Three cables climb an inside corner of a stainless hood, past a service hatch in its rear wall. Hands and tools that come through the hatch must not catch them. Design their cover.

Dimensions are from the corner of the two walls, heights from the floor.
- The cables, 10.5 across as a bundle, are tied at heights 1,250 and 1,790 and must stay free to be drawn in.
- The hatch opening spans heights 1,320 to 1,740. Nuts for its screws begin 38.5 from the side wall.
- A switch bracket is welded to the cover, on a flat face parallel to the side wall and 35 from it. Its foot spans 17 to 31 from the rear wall, and heights 1,335 to 1,365.
- The walls are 1.5 mm sheet. The hood is a clean space and is wiped down.

The corner already gives two sides of a duct, so the cover only has to supply the other two. I fold one strip of 1.5 mm 316L into an angle with 35 mm legs, and weld its edges to the walls. One bend makes it, and there is no lid to lose.

The 35 mm puts the outer face where the switch bracket needs its seat, and stops 3.5 short of the hatch's nuts. The bracket's foot, up to 31 from the rear wall, stays on the flat, clear of the bend. Inside there are 33.5 mm each way for a 10.5 bundle, enough to draw the cables through.

It is 460 long, from 1,280 to 1,740: from 40 below the opening to its upper edge. Both ends stay open, so the ties above and below can be reached.

The model, in build123d:

```python
"""Hood raceway. Origin in the corner of the two walls, 1280 above the floor; the side wall lies on x = 0, the rear wall on y = 0."""

from build123d import *

UP = (0, 0, 1)
SHEET = 1.5
RACEWAY, RACEWAY_Z = 35, (1280, 1740)  # covers the cables in the hood's rear left corner


def outline_of(points, plane=Plane.XY):
    """A polygon; a third number rounds that corner."""
    with BuildSketch(plane, mode=Mode.PRIVATE) as outline:
        Polygon(*[p[:2] for p in points], align=None)
        for x, y, radius in (p for p in points if len(p) == 3):
            fillet(outline.vertices().sort_by_distance((x, y, 0))[0], radius)
    return outline.sketch


def folded(plane, path, thickness, span):
    """Bent sheet between two heights over the plane. The metal lies left of the path; inside radius one thickness."""
    path = [Vector(*p) for p in path]
    lefts = [Vector(UP).cross(b - a).normalized() for a, b in zip(path, path[1:])]
    near, far = [], []
    for point, before, after in zip(path, [lefts[0], *lefts], [*lefts, lefts[-1]]):
        other, turn = point + (before + after) * (thickness / (1 + before.dot(after))), before.cross(after).Z
        radii = [(), ()] if abs(turn) < 1e-6 else [(2 * thickness,), (thickness,)][:: 1 if turn > 0 else -1]
        near.append((point.X, point.Y, *radii[0]))
        far.append((other.X, other.Y, *radii[1]))
    extrude(outline_of(near + far[::-1], plane.offset(min(span))), abs(span[1] - span[0]), dir=plane.z_dir)


with BuildPart() as cover:
    folded(Plane.XY, [(0, -RACEWAY), (RACEWAY, -RACEWAY), (RACEWAY, 0)], SHEET, (0, RACEWAY_Z[1] - RACEWAY_Z[0]))

result = cover.part
```
